Inside each of two parallel air cylinders, this ring stops the piston at full extension by hitting the cylinder's front cover.

Neighbours, all on the rod's axis:

- The rod has a neck 5.4 mm in diameter and 3 mm long, behind a 5.96 mm shoulder. The ring goes on from the rear, over a 4 mm stud.
- A flat metal collar, 11.5 mm across, backs it up.
- The cover's face is flat, 11.3 mm across, with a 6.6 mm opening for the rod.
- The cylinder bore is 12 mm. Where the ring stops it widens to 13 mm, and the return air enters there.

Duty for each ring is 0.028 J of motion plus 79 N of steady thrust, at a peak of no more than about 300 N. The table must start back without sticking. The ring lives in greased, filtered air. 10,000 a year are required.

Each stop squeezes the ring between two flat faces, so a plain solid ring uses the space best. It is 11.5 mm across and 3 mm thick with a 5.4 mm hole, which fits the neck and leaves 0.25 mm to the bore. When squeezed, it can bulge into the wider part of the cylinder.

At 300 N the cover presses on about 60 mm² of it, with 5 MPa. I expect a squeeze of about 0.43 mm. Then ½ × 300 × 0.43 = 65 mJ is absorbed, against 28 + 79 × 0.43 = 62 mJ. The stiffness must be tested on moulded rings.

A flat ring pressed on a flat cover would shut the air out. A groove 1.2 mm wide and 0.5 mm deep across the striking face lets the return air in between them.

TPU is moulded in a simple two-part tool, parted at the rear face and gated on the rim. The edges of the striking face are rounded by 0.2 mm.

The model, in build123d:

```python
"""Rod bumper."""

from build123d import *

MOUTH = 0.2  # radius on the edges of the striking face
BUMPER_D, BUMPER_T, NECK_D = 11.5, 3, 5.4
VENT_W, VENT_DEEP = 1.2, 0.5  # lets the air in between bumper and rod cover

with BuildPart() as bumper:
    Cylinder(BUMPER_D / 2, BUMPER_T, align=(Align.CENTER, Align.CENTER, Align.MIN))
    Hole(NECK_D / 2)
    fillet(bumper.edges().filter_by(GeomType.CIRCLE).group_by(Axis.Z)[0], MOUTH)
    Box(2 * BUMPER_D, VENT_W, 2 * VENT_DEEP, mode=Mode.SUBTRACT)

result = bumper.part
```
